The bar links a field wire to a winding lead in a screw terminal, and carries up to 2.74 A. Measure from the clamp screw's axis, with z = 0 at the bar's underside.

- **Clamp:** a flat screw tip, 2.3 mm across, presses down on the bar with 830 N. A steel cage 3.18 mm wide inside squeezes the wire up from below.
- **Housing:** a plastic slot 3.0 mm wide and 1.31 mm high ends 5.9 mm in front of the axis. The bar is pushed in from behind, through a window 5.1 mm wide that reaches up to z = 9.0; below z = 2.8 the window is only 3.0 mm wide. A plastic catch, 9.8 mm behind the axis, must then hold it; the catch's face is 2.1 mm to one side of the centreline and it is 5.2 mm high. The well there is 5.4 mm wide and open at z = 13.5, where fingers may come.
- **Lead:** one 1.18 mm wire, or one or two of 0.9 mm, soldered on from above.

Quantity: 60,000 a year.

Brass C260 conducts, solders and bends well; tin plating keeps the solder joint and the wire contact good. At 60,000 a year I blank and bend it from 1.21 mm strip.

The clamped length is 2.9 mm wide to pass through slot and cage. Its 3.5 mm² carries 2.74 A at 0.8 A/mm². The screw's tip presses with 830/4.15 = 200 MPa, so the strip must be cold-rolled, not annealed.

Behind the clamp the bar turns up, with an inside radius of one thickness. The tail widens to a 4.9 mm shoulder. Its edge is 2.45 mm from the centreline, so the catch holds it by 0.35 mm.

The top is a fork, 1.3 mm wide and 2.8 mm deep. It takes the single wire, or the two thin ones one above the other, and holds them for soldering. It ends at 8.8 mm, 4.7 mm below the opening.

The model, in CadQuery:

```python
"""Terminal bar. Pushed in from behind until its nose seats and its shoulder snaps past the catch; the lead is hooked into its fork.

Here y runs backward, and the clamp screw's axis is at y = 9.5; z = 0 is the bar's underside.
"""

import cadquery as cq

BAR_W = 2.9
BAR_T = 1.21
NOSE_Y = 3.6
BAR_BEND = 1.2
TAIL_Y, TAIL_H, TAIL_W, SHOULDER_ZS = 18, 8.8, 4.9, (3, 5.2)  # it ends out of a finger's reach
FORK_W, FORK_SLOT, FORK_H = 3.9, 1.3, 2.8  # takes one 1.18 mm wire, or up to two of 0.9 mm one above the other

low, high = SHOULDER_ZS
outer_bend = BAR_BEND + BAR_T

# the bent strip, seen on its edge
bar = (
    cq.Workplane("YZ")
    .moveTo(NOSE_Y, 0)
    .lineTo(TAIL_Y - BAR_BEND, 0)
    .tangentArcPoint((outer_bend, outer_bend))
    .lineTo(TAIL_Y + BAR_T, low)
    .lineTo(TAIL_Y, low)
    .lineTo(TAIL_Y, outer_bend)
    .tangentArcPoint((-BAR_BEND, -BAR_BEND))
    .lineTo(NOSE_Y, BAR_T)
    .close()
    .extrude(BAR_W / 2, both=True)
)

# the upright tail with its shoulders and fork
tail = (
    cq.Workplane("XZ", origin=(0, TAIL_Y, 0))
    .polyline([(TAIL_W / 2, low), (TAIL_W / 2, high), (FORK_W / 2, TAIL_H),
               (-FORK_W / 2, TAIL_H), (-TAIL_W / 2, high), (-TAIL_W / 2, low)])
    .close()
    .extrude(-BAR_T)
)
fork = (
    cq.Workplane("XZ", origin=(0, TAIL_Y, TAIL_H))
    .slot2D(2 * FORK_H, FORK_SLOT, 90)
    .extrude(-BAR_T)
)

result = bar.union(tail.cut(fork))
```
